- Ties a rear leg to a partition at the cabinet's lower back, and holds the edges of floor and back panel. One left, one right: 1,200 a year.
- Datum: leg's inner face, and the middle of the floor's tongue.
- Leg: two 8 mm bores, 22 mm deep, 32 mm apart vertically, centred 23 mm up and 11 mm in front of the wall.
- Floor: 7 mm tongue, entering 5.5 mm from the front.
- Back panel: 7 mm tongue from above, 11 mm from the wall, lower edge 55.5 mm up. It stops 358 mm from the leg, where a pipe bay begins.
- Partition: 15 mm thick, centred 316.5 mm from the leg; its rear edge stands 22 mm from the wall, with pilot holes 23 and 43 mm up for 4 mm screws.
- Load: open drawers lift the partition with up to 190 N.
- Its back touches the wall; damp air.

This rail has to stop at the pipe bay, so only one end reaches a leg. The partition holds the other. I make it 358 mm long, 22 mm thick to fill the space between partition and wall, and 76 mm high.

That height has room for the floor's groove 15 mm above the lower edge, the dowels, two screws and the panel's groove in the top. The 190 N lift at 316.5 mm gives 60 Nm at the leg, under 4 MPa even through the dowel holes and grooves.

Both grooves are 7.2 mm wide and 6 mm deep. The screw holes are countersunk from behind, because a proud head would hold the cabinet off the wall.

Dowel and screw holes are repeated at the other end, so one piece serves left and right. It is maple, sawn, routed, jig-bored and painted.

CAD program (CadQuery, mm):

```python
"""Lower rear rail. It runs from a leg to just past the partition. Both ends are bored alike, so that it serves on either side.

The origin is the rail's centre: 179 mm from the leg's inner face, 23 mm above the middle of the floor's tongue
and 11 mm in front of the wall. z points up and y toward the wall.
"""

import cadquery as cq

CASE_W = 1216
CASE_TOP = 833
LEG = 50
EASE = 1
FRAME_H, STILE, DIVIDER_H = 30, 15, 18
MID_BAY, BAY_H = 468, 158
RAIL_T = 22
RAIL_H = 76
TONGUE_T = 7
GROOVE = 6
PLAY = 0.2
DOWEL = 8
DOWEL_HOLE = 22
RAIL_PITCH = 32
REAR_SCREWS = (0, 20)
PIPE_BAY = 400
SPAN_X = CASE_W - 2 * LEG
STILE_X = (MID_BAY + STILE) / 2
UPPER_SILL = CASE_TOP - FRAME_H - BAY_H
LOWER_SILL = UPPER_SILL - DIVIDER_H - BAY_H
FLOOR_Z = LOWER_SILL - FRAME_H / 2
LOWER_Z = LOWER_SILL - FRAME_H + RAIL_H / 2
BACK_L = (SPAN_X - PIPE_BAY) / 2
BACK_X = (PIPE_BAY + BACK_L) / 2
BOTH = (-1, 1)


def groove(plane, middle, length, tongue=TONGUE_T):
    return (
        cq.Workplane(plane, origin=middle)
        .rect(length, tongue + PLAY)
        .extrude(-GROOVE)
    )


def bar(length, wide, high, ease=EASE):
    """Planed stock along x, with eased edges."""
    return cq.Workplane("XY").box(length, wide, high).edges("|X").fillet(ease)


def panel_rail(length):
    """A rear rail, grooved for its panel at y = 0 and for the floor."""
    rail = bar(length, RAIL_T, RAIL_H)
    for end in ("<X", ">X"):
        rail = (
            rail.faces(end)
            .workplane(origin=(0, 0, 0))
            .rarray(1, RAIL_PITCH, 1, 2)
            .hole(DOWEL, DOWEL_HOLE)
        )
    return (
        rail.cut(groove("XY", (0, 0, RAIL_H / 2), length))
        .cut(groove("XZ", (0, -RAIL_T / 2, FLOOR_Z - LOWER_Z), length))
    )


# Clearance holes for 4 mm wood screws.
result = (
    panel_rail(BACK_L)
    .copyWorkplane(cq.Workplane("ZX", origin=(0, RAIL_T / 2, 0)))
    .pushPoints([(z, s * (BACK_X - STILE_X)) for s in BOTH for z in REAR_SCREWS])
    .cskHole(4.5, 8, 90)
)
```
